- Rear axle of a small four-wheeled rover: carries both wheel motors and rocks 2° each way, so that all wheels stay on the floor.
- Datum: middle of the pivot line, x forward, y across, z up.
- Pivot: a fixed 6 mm pin along x. Frame tabs with their inner faces at x −25.5 and 27 hold it. The frame's flat spine lies at z −17.5 and reaches y ±28.3. The rocking must end at 2°.
- Motors: mounting faces at y ±81, facing outward, bodies 37 across on x 0, z 6. Each has a 12 mm boss at x 7, z 6, and six M3 threads on a 31 mm circle round the body's centre, one of them straight in front of it.
- Wheels: 35 N each, at y ±122.
- Dry rooms. 1,500 a year.

One folded sheet can hold the pivot and both motors, with no welds to pull it out of line. It is 2 mm DC01, laser cut, bent and zinc plated.

The floor of the beam lies 1 mm above the frame's spine, so it meets the spine's edge at 2° and needs no separate stop. Two flanges along the sides rise into tabs with 6.2 mm eyes for the pin. Their outer faces are 50 mm apart, which leaves room for shims between the frame's tabs. Away from the tabs they run on as low ribs to y ±72 and stiffen the floor.

The weakest place is just past the ribs, where corner reliefs leave 38 mm of flat sheet: 35 × 50 / (38 × 2² / 6) = 69 MPa, about half the yield of this soft steel.

The end flanges take each motor on three screws, with a 12.3 mm hole for its boss.

The model, in CadQuery:

```python
"""Rocking beam. z = 0 is the underside of its floor, 16.5 below the pivot line; x and y are the brief's.
AXLE_Z, BEAM_Z and PIVOT_Z are heights from a level 50 under the axles."""

import math
import cadquery as cq

CLEAR_M3 = 3.4


def polar(r, a, about=(0, 0)):
    return about[0] + r * math.cos(math.radians(a)), about[1] + r * math.sin(math.radians(a))


AXLE_Z = 50
BEAM_T = 2
MOTOR_Y, MOTOR_OFFSET, MOTOR_RING = 81, 7, 31
BEAM_Z = 27.5
BEAM_HALF = 21
PIVOT_Z = 44
REAR_MOTOR_HOLES = [polar(MOTOR_RING / 2, a, (-MOTOR_OFFSET, 0)) for a in (60, 120, 180)]


def trough(width, length, height, r):
    """The space between two flanges, with the inner radius of the bends along its lower x = const edges."""
    return (
        cq.Workplane("XY")
        .box(width, length, height, centered=(True, True, False))
        .edges("|Y and <Z")
        .fillet(r)
    )


def pivot_channel(t, half, reach):
    """The floor and its two side flanges: a tab with the pivot's eye, the rest is a low rib."""
    pivot = PIVOT_Z - BEAM_Z
    top, rib = pivot + 7, 2 * t + 6
    outer = half + 2 * t
    body = (
        cq.Workplane("YZ")
        .polyline([(-reach, 0), (reach, 0), (reach, rib), (16, rib), (10, top), (-10, top), (-16, rib), (-reach, rib)])
        .close()
        .extrude(outer, both=True)
    )
    body = body.edges("|X").edges(">Z").fillet(6)
    body = body.edges("|X").edges(">Y or <Y").edges(">Z").fillet(2)
    body = body.edges("|X").edges(cq.selectors.BoxSelector((-1, -17, rib - 1), (1, 17, rib + 1))).fillet(4)
    body = body.edges("|Y and <Z").fillet(2 * t)
    eye = cq.Workplane("YZ").center(0, pivot).circle(3.1).extrude(2 * outer, both=True)
    return body.cut(trough(2 * (outer - t), 2 * reach, 2 * top, t).translate((0, 0, t))).cut(eye)


def motor_channel(t, half, ear):
    """The floor and its two end flanges, which carry the motors."""
    axle = AXLE_Z - BEAM_Z
    top = axle + 19
    outer = ear + 2 * t
    body = (
        cq.Workplane("XY")
        .box(2 * half, 2 * outer, top, centered=(True, True, False))
        .edges("|Y and >Z")
        .fillet(8)
        .edges("|X and <Z")
        .fillet(2 * t)
    )
    inside = trough(2 * (outer - t), 2 * half, 2 * top, t).rotate((0, 0, 0), (0, 0, 1), 90).translate((0, 0, t))
    holes = (
        cq.Workplane("XZ", origin=(MOTOR_OFFSET, 0, axle))
        .circle(6.15)
        .pushPoints(REAR_MOTOR_HOLES)
        .circle(CLEAR_M3 / 2)
        .extrude(2 * outer, both=True)
    )
    return body.cut(inside).cut(holes)


def beam_sheet():
    t, half, reach = BEAM_T, BEAM_HALF, 72
    ear = MOTOR_Y - t
    notches = (
        cq.Workplane("XY")
        .rarray(2 * (half - 1), 2 * (reach + 1.25), 2, 2)
        .rect(2, 2.5)
        .extrude(t)
    )
    return pivot_channel(t, half, reach).union(motor_channel(t, half, ear)).cut(notches)


result = beam_sheet()
```
